Three ball-ended screws carry a wafer lift's deck, and at each a flat spring must draw the deck down onto the ball. Heights are below the deck plate's underside, on the ball's axis.

- The plate has M3 threads 13.5 either side of the axis. The same screws clamp a stiff bridge under the spring, touching it only at its ends.
- The ball end has a flat shoulder, 6.3 across, at 0.5. Under it is a neck of 3.5. The spring must slide on from the side, as the ball is wider than the neck.
- Held down 0.5 by the shoulder, the spring should pull with about 40 N.
- If a hand lifts the deck, the spring's middle moves 0.3 further before the bridge stops it. It may not take a set.
- The platform frame's top comes up to 2.5.
- Grease and isopropanol are present. 450 a year.

About 40 N at only 0.5 of bend, in less than 2.5 of height, calls for a flat spring with long arms. I cut them out of one disc, 34 across and 0.8 thick.

Two curved windows, 5 wide, leave an arm 6.5 wide from each screw, a third of a turn round to the hub. A slot 4 wide lets the 3.5 neck in from the edge, and the shoulder then bears on 1.15 of metal either side. Opposite the slot a 1 mm slit parts the rim. Without it one arm would be tied to the other screw as well, and be much stiffer. The slot does the same for the other arm.

I estimate 38 N and 480 MPa at 0.5. At 0.8 that becomes 480 × 0.8 / 0.5 = 770 MPa, under the 965 at which hard-rolled 301 yields. Force and set are still to be tested.

Laser cutting needs no tool at 450 a year. The disc is then deburred and stress relieved.

CAD program (build123d, mm):

```python
"""Hold-down spring, drawn flat.

z points up from its lower face; the upper face, at z = 0.8, lies against the deck plate's underside.
"""

from build123d import *

CLEAR = {2: 2.4, 2.5: 2.9, 3: 3.4, 4: 4.5, 5: 5.5, 6: 6.6}
LEAF_D = 34
LEAF_T = 0.8
LEAF_SCREW_PITCH = 27
LEAF_SLOT, LEAF_SLIT, LEAF_SLOT_TURN, LEAF_CORNER = 4, 1, 65, 0.5  # the neck enters by the slot; the slit lies opposite
LEAF_WINDOW_R, LEAF_WINDOW_W, LEAF_WINDOW_ARC = 8, 5, (70, 115)  # two windows leave a curved arm from each screw to the hub


def about(width, middle=0):
    return (middle - width / 2, middle + width / 2)


def patch(xs, ys, radius=0, mode=Mode.ADD):
    """A rectangle between limits, in a sketch."""
    with Locations((sum(xs) / 2, sum(ys) / 2)):
        if radius:
            RectangleRounded(xs[1] - xs[0], ys[1] - ys[0], radius, mode=mode)
        else:
            Rectangle(xs[1] - xs[0], ys[1] - ys[0], mode=mode)


with BuildLine() as window:
    CenterArc((0, 0), LEAF_WINDOW_R, *LEAF_WINDOW_ARC)
with BuildPart() as leaf:
    with BuildSketch() as outline:
        with Locations(Rot(0, 0, LEAF_SLOT_TURN)):
            Circle(LEAF_D / 2)
            SlotCenterPoint((LEAF_D / 2, 0), (0, 0), LEAF_SLOT, mode=Mode.SUBTRACT)
            patch((-LEAF_D, -LEAF_WINDOW_R), about(LEAF_SLIT), mode=Mode.SUBTRACT)
        fillet(outline.vertices().sort_by_distance((0, 0, 0))[-4:], LEAF_CORNER)
        with PolarLocations(0, 2):
            SlotArc(window.edge(), LEAF_WINDOW_W, mode=Mode.SUBTRACT)
        with GridLocations(0, LEAF_SCREW_PITCH, 1, 2):
            Circle(CLEAR[3] / 2, mode=Mode.SUBTRACT)
    extrude(amount=LEAF_T)

result = leaf.part
```
